The left front arm of a mini quadcopter carries a rotor and folds 180°, down and back. Datum: hinge axis at the outer end of the body's barrel; x forward across the hinge, turned 16° outward from the body's length so that the folded arm lies along the flank; y outward, z up; mm, arm open.
- Barrel: radius 4.3, y 0 to -3.1. Split bearings run through it: 5.7 bore to y -6.2, then 4.2 to the flank's inner face, near y -8.
- Stops in the body, above the axis and behind it, at radius 2.85 to 3.85, y -3.2 to -6: one face upright, one level. Round the rest of the bore a groove of radius 4.05, y -4.3 to -6.2, leaves room for a lug; its outer end closes at 45°.
- A sprung ridge, y -10.2 to -12, top at z -2.25, should hold the arm at both ends.
- Rotor axis: (26.9, 7.0). Motor: 6 x 15 can, put in from below; two 0.6 leads go through the hinge into the body.
- Foot: 9.8 cup, rim at z 0. Two claws 3.2 wide rise to z 11.6; barbs at radius 3.65 catch at z 10.95.
- Loads: 7 N upward at the rotor.
- 200,000 yearly.

Seven newtons at 26.9 make 188 N mm about the hinge. The axle carries a quarter-round lug that meets the body's stop at a mean radius of 3.35, so it takes 56 N. I back it with a 45° gusset, and it also keeps the axle from pulling out.

The axle is 5.5 and then 4.0 thick, 0.1 clear a side. A channel 1.5 wide runs along its centre, so folding twists the leads without stretching them. Its inner end is a half cam of radius 3, whose edges the sprung ridge presses on at either stop.

The beam is a channel open below, about 7 wide and 4.2 high with 1.0 walls, and slit ribs pinch the leads in it. The pod grips the motor on four crush ribs set to 5.94. Grooves outside take the foot's claws, with ledges at z 10.8. ABS, injection moulded, gives all this in one piece.

The model, in FreeCAD:

```python
"""Front arm left."""

import FreeCAD as App
import Part
from FreeCAD import Vector
from math import acos, copysign, cos, degrees, radians, sin, tan

WALL = 1.0
DRAFT, RIB_DRAFT = 1, 0.6
INSIDE_R = 0.5  # where two walls meet
PLAY = 0.1  # a side, where mouldings run on each other
LEAD_IN = 0.3
HINGE_SLANT = 16
BARREL_R, BARREL_L, KNUCKLE_GAP, HEEL_GAP = 4.3, 3.1, 0.25, 0.4
JOURNAL_D, AXLE_D, AXLE_L, CHANNEL_W = 5.5, 4, 12, 1.5
STOP_R, STOP_Y = 3.85, (3.2, 6)
CAM_R, CAM_L, CAM_NOTCH = 3, 3, 0.7
FRONT_REACH, FRONT_OFFSET, FRONT_W, FRONT_H = 27.8, -0.7, 7.4, 4.2
ELBOW_Y, ELBOW_X, ELBOW_R = 5.0, (6.1, 10.8), 6
GUSSET_X, KNUCKLE_RAMP = 12, (1.7, 1.3)
TIP_L, TIP_W, EDGE_R = 5, 5.8, 0.6
FRONT_CLIPS = (13, 19)
POD_R, POD_H, CROWN_R, CROWN_H, POD_HOLE_D = 4.9, 11.6, 3.65, 0.4, 3
GROOVE_R, GROOVE_W, CATCH_R, CATCH_Z = 4.1, 3.4, 3.4, 10.8
SEAT_R, AIR_R, AIR_ANGLE, CRUSH_ANGLE, CRUSH_LEAD = 3.17, 3.9, 42, 52, 1.5
MOTOR_D = 6
MOTOR_Z = 10.3
MOTOR_GRIP = 0.06
LEAD_D, LEAD_NOTCH = 0.6, (2.6, 2.6)
FAR = 80
X_AXIS, Z_AXIS = Vector(1, 0, 0), Vector(0, 0, 1)
BEAM = App.Placement(Vector(), App.Rotation(Z_AXIS, HINGE_SLANT))  # a half turn lays the front arm along the flank
FRONT_POD = BEAM * App.Placement(Vector(FRONT_REACH, FRONT_OFFSET, 0), App.Rotation())


def slope(angle):
    return tan(radians(angle))


def polar(r, angle):
    return r * cos(radians(angle)), r * sin(radians(angle))


def block(x, y, z):
    """A box between the limits given on each axis."""
    return Part.makeBox(abs(x[1] - x[0]), abs(y[1] - y[0]), abs(z[1] - z[0]), Vector(min(x), min(y), min(z)))


def prism(points, along):
    return Part.Face(Part.makePolygon(points + points[:1])).extrude(along)


def turns(plan):
    """Each corner of a plan, its radius, and the directions of the sides before and after it.

    A plan is a counterclockwise list of corners (x, y, radius).
    """
    points = [Vector(x, y, 0) for x, y, r in plan]
    sides = [(q - p).normalize() for p, q in zip(points, points[1:] + points[:1])]
    return [(p, corner[2], a, b) for p, corner, a, b in zip(points, plan, sides[-1:] + sides[:-1], sides)]


def inset(plan, distance):
    """A plan with all its sides moved inward."""
    moved = []
    for p, r, a, b in turns(plan):
        k = distance / (1 + a.dot(b))
        if r:
            r -= copysign(distance, a.cross(b).z)  # inner corners grow, outer ones shrink
        moved.append((p.x - k * (a.y + b.y), p.y + k * (a.x + b.x), r))
    return moved


def outline(plan, z):
    """The wire of a plan at a height, with its corners rounded."""
    arcs = []
    for p, r, a, b in turns(plan):
        p = p + Vector(0, 0, z)
        half = a.getAngle(b) / 2
        t = r * tan(half)
        inward = (b - a).normalize()
        arcs.append((p - a * t, p + inward * (r / cos(half) - r), p + b * t))
    edges = []
    for (start, middle, end), following in zip(arcs, arcs[1:] + arcs[:1]):
        if (end - start).Length > 1e-6:
            edges.append(Part.Arc(start, middle, end).toShape())
        edges.append(Part.LineSegment(end, following[0]).toShape())
    return Part.Wire(edges)


def drafted(plan, root, tip, angle=RIB_DRAFT):
    """A plan extruded from the height of its root to that of its tip, and drafted toward the tip."""
    end = inset(plan, abs(tip - root) * slope(angle))
    return Part.makeLoft([outline(plan, root), outline(end, tip)], True, True)


def rib(x, y, root, tip, angle=RIB_DRAFT):
    (x0, x1), (y0, y1) = sorted(x), sorted(y)
    return drafted([(x0, y0, 0), (x1, y0, 0), (x1, y1, 0), (x0, y1, 0)], root, tip, angle)


def peg(d, root, tip, angle=RIB_DRAFT):
    """A round post or core pin that tapers from its root to its tip."""
    return Part.makeCone(d / 2, d / 2 - (tip - root) * slope(angle), tip - root, Vector(0, 0, root))


def around(centre, size):
    return centre - size / 2, centre + size / 2


def at_x(p, q, x, r=0):
    """The corner where the line through two others reaches x."""
    return x, p[1] + (q[1] - p[1]) * (x - p[0]) / (q[0] - p[0]), r


def at_y(p, q, y, r=0):
    """The corner where the line through two others reaches y."""
    return p[0] + (q[0] - p[0]) * (y - p[1]) / (q[1] - p[1]), y, r


def along_hinge(r, start, end):
    """A cylinder on the hinge's axis, between two depths from the barrel's end."""
    return Part.makeCylinder(r, end - start, Vector(0, -start, 0), Vector(0, -1, 0))


def lug():
    """The front axle's lug, a quarter ring with a 45 degree gusset toward the arm"""
    r, (start, end) = JOURNAL_D / 2, STOP_Y
    points = [Vector(0, -start, 0), Vector(r, -start, 0), Vector(STOP_R, r - STOP_R - start, 0),
              Vector(STOP_R, -end, 0), Vector(0, -end, 0)]
    return Part.Face(Part.makePolygon(points + points[:1])).revolve(Vector(), Vector(0, -1, 0), 90)


def pod_body():
    pod = peg(2 * POD_R, 0, POD_H - CROWN_H)
    pod = pod.makeFillet(0.3, [e for e in pod.Edges if e.CenterOfMass.z > POD_H - CROWN_H - 0.01])
    return pod.fuse(peg(2 * CROWN_R, POD_H - CROWN_H, POD_H, 5)).removeSplitter()


def pod_grooves():
    """The two grooves for the foot's claws, each with its catch at the top."""
    grooves = rib(around(0, GROOVE_W + 2 * POD_H * slope(RIB_DRAFT)), (-2 * POD_R, 2 * POD_R), POD_H, 0)
    grooves = grooves.cut(peg(2 * GROOVE_R, 0, CATCH_Z))
    return grooves.cut(Part.makeCylinder(CATCH_R, POD_H - CATCH_Z, Vector(0, 0, CATCH_Z)))


def pod_bore():
    """The motor's seat on four pointed crush ribs, with air between them and a notch for the leads."""
    r = (MOTOR_D - MOTOR_GRIP) / 2
    # it grips the 6 mm can where the wall is thickest, and leads it in
    crush_rib = prism([Vector(r, 0, 0), Vector(r + LEAD_IN, -LEAD_IN, 0), Vector(r + LEAD_IN, LEAD_IN, 0)],
                      Vector(0, 0, MOTOR_Z))
    crush_rib = crush_rib.cut(prism([Vector(r, -1, 0), Vector(r + LEAD_IN, -1, 0), Vector(r, -1, CRUSH_LEAD)],
                                    Vector(0, 2, 0)))
    wedge = drafted([(0, 0, 0), (*polar(2 * AIR_R, -AIR_ANGLE), 0), (*polar(2 * AIR_R, AIR_ANGLE), 0)], 0, MOTOR_Z)
    air = peg(2 * AIR_R, 0, MOTOR_Z).common(wedge)
    bore = peg(2 * SEAT_R, 0, MOTOR_Z).multiFuse([
        air,
        air.rotated(Vector(), Z_AXIS, 180),
        Part.makeCylinder(POD_HOLE_D / 2, POD_H - MOTOR_Z, Vector(0, 0, MOTOR_Z)),
    ]).removeSplitter()
    bore = bore.cut([crush_rib.rotated(Vector(), Z_AXIS, a + s * CRUSH_ANGLE) for a in (0, 180) for s in (1, -1)])
    return bore.fuse(block((-POD_R - 0.5, 0), around(0, LEAD_NOTCH[0]), (0, LEAD_NOTCH[1]))).removeSplitter()


def front_plan():
    """The front arm from above, in the hinge's frame."""
    outer, tip = FRONT_OFFSET + FRONT_W / 2, FRONT_REACH + TIP_L
    heel_x, neck = BARREL_R + HEEL_GAP, FRONT_REACH - 3
    beam = [(-10, -ELBOW_Y, 0), (tip, FRONT_OFFSET - TIP_W / 2 + 0.3, 1.5), (tip, FRONT_OFFSET + TIP_W / 2, 1.5),
            (neck, outer, ELBOW_R), (ELBOW_X[1], outer, ELBOW_R), (ELBOW_X[0], ELBOW_Y, ELBOW_R), (-10, ELBOW_Y, 0)]
    turned = []
    for x, y, r in beam:
        p = BEAM.multVec(Vector(x, y, 0))
        turned.append((p.x, p.y, r))
    return [
        at_y(turned[0], turned[1], KNUCKLE_GAP - BARREL_L),
        *turned[1:],
        at_y(turned[-1], turned[0], KNUCKLE_GAP),
        (heel_x, KNUCKLE_GAP, INSIDE_R),  # the heel's root
        (heel_x, KNUCKLE_GAP - BARREL_L, 0),
    ]


def front_hollows():
    """All that is cored from below in the left front arm"""
    top, back, corner_r = FRONT_H - WALL, -BARREL_R + 1.6, INSIDE_R + 2 * PLAY
    run, fall = KNUCKLE_RAMP

    # for the leads, along the axle
    channel = rib(around(0, CHANNEL_W + 0.08), (-AXLE_L - PLAY, 2), -BARREL_R, CHANNEL_W / 2)
    channel = channel.makeFillet(INSIDE_R, [e for e in channel.Edges
                                            if e.CenterOfMass.z > CHANNEL_W / 2 - 0.01 and e.Length > AXLE_L])

    near, tip_0, tip_1, neck, elbow_1, elbow_0, far_end, barrel_end, heel, heel_end = inset(front_plan(), WALL - 0.05)
    x0, x1 = back - PLAY, FRONT_REACH - 2 - PLAY
    plan = [
        at_x(near, tip_0, heel_end[0], corner_r),
        at_x(near, tip_0, x1, corner_r),
        at_x(tip_1, neck, x1, corner_r),
        neck, elbow_1, elbow_0,
        at_x(elbow_0, far_end, x0, corner_r),
        (x0, barrel_end[1], corner_r),
        heel,
    ]

    # it falls under the round of the knuckle
    profile = [(back - run, -FAR, 0), (FAR, -FAR, 0), (FAR, top, 0), (back + run, top, BARREL_R - WALL),
               (back - run, top - 2 * fall, 0)]
    roof = Part.Face(outline(profile, -FAR)).extrude(Vector(0, 0, 2 * FAR)).rotated(Vector(), X_AXIS, 90)

    room = drafted(plan, -BARREL_R, FRONT_H).common(roof)
    edges = []
    for face in room.Faces:
        u0, u1, v0, v1 = face.ParameterRange
        if abs(face.normalAt((u0 + u1) / 2, (v0 + v1) / 2).z) < 0.1:
            edges += [e for e in face.Edges if e.BoundBox.ZMin > 0]
    room = room.makeFillet(INSIDE_R, edges)
    room = room.cut(peg(2 * POD_R - 0.1, -BARREL_R, FRONT_H, -RIB_DRAFT).transformed(FRONT_POD.toMatrix()))
    room = room.cut([r.transformed(BEAM.toMatrix()) for x in FRONT_CLIPS for r in lead_clip(x, FRONT_OFFSET, top)])
    room = room.fuse(channel).removeSplitter()
    return room.fuse(pod_bore().transformed(FRONT_POD.toMatrix())).removeSplitter()


def lead_clip(x, y, top):
    """A slit rib that pinches the two leads in a beam"""
    return [rib(around(x, WALL + 0.2), (y + s * (LEAD_D - 0.05), y + s * FRONT_W), top + 0.1, 0.6) for s in (1, -1)]


def make_front_arm_left():
    gusset_x, gusset_z = polar(BARREL_R, -degrees(acos(BARREL_R / GUSSET_X)))
    arm = drafted(front_plan(), 0, FRONT_H, DRAFT)
    arm = arm.makeFillet(EDGE_R, [e for e in arm.Edges if e.CenterOfMass.z > FRONT_H - 0.01
                                  and (e.CenterOfMass.x > BARREL_R + 1 or e.CenterOfMass.y > 1.5)])
    arm = arm.fuse(drafted(front_plan(), 0, -BARREL_R - 1, DRAFT)).removeSplitter()

    # the round of the knuckle and the gusset under it
    gusset = Vector(gusset_x, -FAR, gusset_z)
    crest = Vector(0, -FAR, BARREL_R)
    line = Part.makePolygon([gusset, Vector(GUSSET_X, -FAR, 0), Vector(FAR, -FAR, 0), Vector(FAR, -FAR, BARREL_R), crest])
    arc = Part.Arc(crest, Vector(-BARREL_R, -FAR, 0), gusset).toShape()
    arm = arm.common(Part.Face(Part.Wire(line.Edges + [arc])).extrude(Vector(0, 2 * FAR, 0)))

    arm = arm.fuse(pod_body().transformed(FRONT_POD.toMatrix())).removeSplitter()
    arm = arm.cut(pod_grooves().transformed(FRONT_POD.toMatrix()))

    # Axle with its journal, the lug that stops it and keeps it in, and a half cam that the detent turns against either stop
    arm = arm.fuse(along_hinge(JOURNAL_D / 2, -1, STOP_Y[1])).removeSplitter()
    arm = arm.fuse(along_hinge(AXLE_D / 2, 0, AXLE_L)).removeSplitter()
    arm = arm.fuse(lug()).removeSplitter()
    cam = along_hinge(CAM_R, AXLE_L - CAM_L, AXLE_L).common(block((0, FAR), (-FAR, 0), (-FAR, FAR)))
    arm = arm.fuse(cam).removeSplitter()
    arm = arm.cut(block(around(0, CHANNEL_W + 0.05), (-FAR, CAM_L - AXLE_L), (CAM_R - CAM_NOTCH, FAR)))
    return arm.cut(front_hollows()).removeSplitter()


result = make_front_arm_left()
Part.show(result)
```
